An air cylinder brakes its load by trapping air. We need the one-way seal that does the trapping: tight when the piston comes in, open when supply air must get past to start it back.

It lives in a groove 34 mm across and 6 mm wide. Taking the groove's cover-side wall as datum:
- that wall has a 25 mm bore;
- the opposite wall, at 6 mm, has a 30 mm bore, and the seal must be folded in through it;
- a chromed steel ring, 24 mm across with a tip tapered to 21 mm, enters from the 30 mm side at up to 3 m/s.

Trapped air, up to 3.3 MPa, comes from the 30 mm side. Supply air, up to 1.0 MPa, comes from the 25 mm side. Friction on the ring should stay low. Temperature is -5 to 50 °C. Quantity: 1,200 a year.

One piece has to act as both check valve and lip seal, so it floats. At 5 mm long in a 6 mm groove it moves 1 mm.

Trapped air presses the plain back on the 25 mm wall and closes it. Supply air pushes the seal the other way, onto a face with six notches 6 mm wide and 1.5 mm deep. The air then runs through flutes round the rim, cut in to 30.5 mm, and out through the notches. The ribs between the flutes, 33.3 mm across, keep the seal centred.

Only a thin lip is meant to touch the steel ring. It thins from about 0.95 mm at the heel to 0.75 mm at its 23.5 mm bore, which the ring stretches by 0.5 mm, and it points into the trapped air, which presses it tighter. The heel's bore is 24.6 mm at the back, 0.3 mm clear a side, and narrows to 24.1 mm where the lip leaves it. That clears the ring by only about 0.04 mm a side, while a moulded TPU bore of this size can be some 0.15 mm over or under. So the heel can rub too, and low friction isn't assured as drawn. The lip's inner cone must start at the top of the heel, 2 mm up, instead of at its back: the heel then keeps its 24.6 mm bore all along, and the lip is still about 0.7 mm thick. Trapped air also squeezes the heel inward, so the first mouldings must be tried for rubbing at 3.3 MPa.

TPU stands the rubbing and folds through the mouth. Moulding forms lip, notches and flutes in one shot, with 1 degree of draft on the rim.

The part in CadQuery (millimetres):

```python
"""Cushion seal. A floating check seal: trapped air seats its plain back; the supply lifts it and passes round it through the notches."""

from math import radians, tan
import cadquery as cq

SMALL_LEAD = 0.3
CUSHION_SEAL_D, CUSHION_SEAL_ROOT, CUSHION_SEAL_L = 33.3, 30.5, 5
CUSHION_HEEL_D, CUSHION_HEEL_L = 24.6, 2  # clear of the cushion ring
CUSHION_LIP_D, CUSHION_LIP_T, CUSHION_LIP_Z = 23.5, 0.7, 4.2
CUSHION_HOLLOW_D, CUSHION_NOTCH_DEPTH = 28, 1.5
NOTCHES = 6
NOTCH_W = 6
DRAFT = 1


def revolved(*corners):
    """A body of revolution about z, from its corners as (diameter, z)."""
    return (
        cq.Workplane("XZ")
        .polyline([(d / 2, z) for d, z in corners])
        .close()
        .revolve(360, (0, 0, 0), (0, 1, 0))
    )


lean, tip = 2 * CUSHION_SEAL_L * tan(radians(DRAFT)), CUSHION_LIP_Z + SMALL_LEAD

# Heel and rim
seal = revolved(
    (CUSHION_HEEL_D, 0), (CUSHION_SEAL_D, 0), (CUSHION_SEAL_D - lean, CUSHION_SEAL_L), (CUSHION_HOLLOW_D + lean, CUSHION_SEAL_L),
    (CUSHION_HOLLOW_D, CUSHION_HEEL_L), (CUSHION_HEEL_D, CUSHION_HEEL_L))
notches = (
    cq.Workplane("XY", origin=(0, 0, CUSHION_SEAL_L - CUSHION_NOTCH_DEPTH))
    .polarArray(CUSHION_SEAL_D / 2, 0, 360, NOTCHES)
    .rect(CUSHION_SEAL_D / 2, NOTCH_W)
    .extrude(CUSHION_NOTCH_DEPTH)
)
# Flutes round the rim, between the ribs that centre it
flutes = (
    cq.Workplane("XY")
    .polarArray(CUSHION_SEAL_ROOT / 2 + NOTCH_W, 0, 360, NOTCHES)
    .circle(NOTCH_W)
    .extrude(CUSHION_SEAL_L, taper=-DRAFT)
)
# Thin lip, which alone is meant to touch the cushion ring and points into the trapped air
lip = revolved(
    (CUSHION_HEEL_D, 0), (CUSHION_HEEL_D + 2 * CUSHION_LIP_T, CUSHION_HEEL_L), (CUSHION_LIP_D + 2 * CUSHION_LIP_T, tip),
    (CUSHION_LIP_D + SMALL_LEAD, tip), (CUSHION_LIP_D, CUSHION_LIP_Z))

result = seal.cut(notches).cut(flutes).union(lip)
```
